A chain drive is tensioned by sliding one axle unit along the side wall of a steel box. An M6 screw pushes the unit; this part holds the screw. Datum: the corner where the wall's inner face meets the floor.

- Screw axis 6 mm in from the wall and 48.1 mm above the floor, parallel to both.
- The part stands on the floor under a flange whose underside is 91.2 mm up; the bend between wall and floor has an inside radius of 1.9 mm.
- The chain runs from 21.5 mm in.
- Setting force up to 200 N, with the axle unit's lock screws loose. Once tight, those screws hold the drive's pull.
- Welded in before the box is coated.
- Needed: 400 a year.

The screw pushes only while the chain is being set, so a flat post between floor and flange will do. I cut it from 4.76 mm S235 plate: thick enough for nearly five turns of M6 thread, and weldable.

It is 14 mm wide, which stays 7.5 mm clear of the chain, and 91 mm high, 0.2 mm less than the space. At the threaded hole 8 mm of width remain. Taken as hinged at both ends, the post sees 200 × 91 / 4 = 4,550 N mm there, or 151 MPa on 30 mm³; welded ends lower that.

The two corners on the wall side are chamfered 3 mm to pass the box's bend radii. The outline is laser cut, then the thread is drilled and tapped in a jig. The welds stay at the ends, away from the thread. This post wouldn't hold the full chain pull, so the lock screws must be tightened before driving.

The part in FreeCAD (millimetres):

```python
"""Jack post. It stands on the floor against the side wall, up to the flange; x runs in from the wall."""

import FreeCAD as App
import Part
from FreeCAD import Vector

TYRE_R = 165
BODY_H = 100
SHEET = 1.9
PLATE = 4.76
ALU_SHEET = 3.04
AXLE_Z = TYRE_R
BELLY_Z = AXLE_Z - BODY_H / 2
FLOOR_Z = BELLY_Z + SHEET
DECK_Z = BELLY_Z + BODY_H
LID_Z = DECK_Z - ALU_SHEET
FOAM_SET = 2
TUB_H = LID_Z - FOAM_SET - BELLY_Z
WELD_GAP = 0.2
JACK_W = 14
JACK_IN = 6
JACK_CORNER = 3
JACK_H, JACK_UP = TUB_H - 2 * SHEET - WELD_GAP, AXLE_Z - FLOOR_Z

outline = Part.makePolygon([
    Vector(JACK_CORNER, 0, 0),
    Vector(JACK_W, 0, 0),
    Vector(JACK_W, JACK_H, 0),
    Vector(JACK_CORNER, JACK_H, 0),
    Vector(0, JACK_H - JACK_CORNER, 0),
    Vector(0, JACK_CORNER, 0),
    Vector(JACK_CORNER, 0, 0),
])
post = Part.Face(outline).extrude(Vector(0, 0, PLATE))
post = post.cut(Part.makeCylinder(6 / 2, PLATE, Vector(JACK_IN, JACK_UP, 0)))

result = post
Part.show(result)
```
